This arm belongs to the upper stage of a scissor lift table that raises 350 kg; a pair is used per table, 4,000 a year. From its centre, forward positive, it is joined to a 25 mm roller shaft at -350 mm and to 40 mm cross tubes at 0 and 350 mm, which house the pivots. With the table folded and lifting off, the roller shaft presses down with 980 N per arm and the front half is squeezed with 19 kN; in that position the deck sheet is 21.5 mm above the roller shaft's axis, the arm below comes within 40 mm of the pivot line at the rear and 21 mm at 280 mm, and the arm comes to rest on a peg under its lower edge, about 215 mm behind the centre.

The load on this arm is modest, and the folded height limits it more than strength does. Laser-cut 10 mm S355 is enough.

- **Centre:** the roller load bends the arm by 980 x 348 = 340 Nm. The 40 mm hole would leave too little in the tapered body, so an eye of 27 mm radius surrounds it. Its 7 mm rims alone take the bending at about 120 MPa.
- **Front half:** about 48 mm deep, so the squeeze is 19,000 / (10 x 48) = 40 MPa. Bending beside the centre eye brings this to about 120 MPa. The front tube has the same 27 mm eye.
- **Rear end:** a 19 mm radius stays 2.5 mm below the deck sheet. It leaves 6.5 mm round the shaft, which carries only the roller load.

The lower edge is deepest near the rear, 32 mm below the pivot line, and rises towards the front as the room above the lower arm shrinks. It is straight where it lands on the peg. The upper edge slopes the same way, so the depth stays nearly even.

The holes take welded tubes and the shaft, so they need no machining.

CAD program (OpenSCAD, mm):

```openscad
// Upper inner arm.

$fn = 96;

BAR = 10;
ROLLER_SHAFT_D = 25;
ARM = 700;
HALF = ARM / 2;
TUBE_D = 40;
TUBE_EYE_R = 27;
ARM_R = 19;
NECK_R = 15;
UPPER_INNER_EDGE = [[-HALF, 0, ARM_R], [-315, -32, 0], [HALF, 0, NECK_R], [315, 32, 0]];

// The outline stretched round discs [x, y, radius], taken anticlockwise; radius 0 is a corner.
module belt(discs) {
    hull() {
        polygon([for (d = discs) [d[0], d[1]]]);
        for (d = discs)
            if (d[2] > 0)
                translate([d[0], d[1]]) circle(r = d[2]);
    }
}

// A flat piece about its middle plane; holes are [x, y, diameter].
module plate(thickness, holes = []) {
    linear_extrude(height = thickness, center = true)
        difference() {
            children();
            for (h = holes)
                translate([h[0], h[1]]) circle(d = h[2]);
        }
}

// Eyes are [along, radius].
module arm(edge, thickness, holes, eyes) {
    plate(thickness, holes)
        union() {
            belt(edge);
            for (eye = eyes)
                translate([eye[0], 0]) circle(r = eye[1]);
        }
}

holes = [[-HALF, 0, ROLLER_SHAFT_D], [0, 0, TUBE_D], [HALF, 0, TUBE_D]];

arm(UPPER_INNER_EDGE, BAR, holes, [[0, TUBE_EYE_R], [HALF, TUBE_EYE_R]]);
```
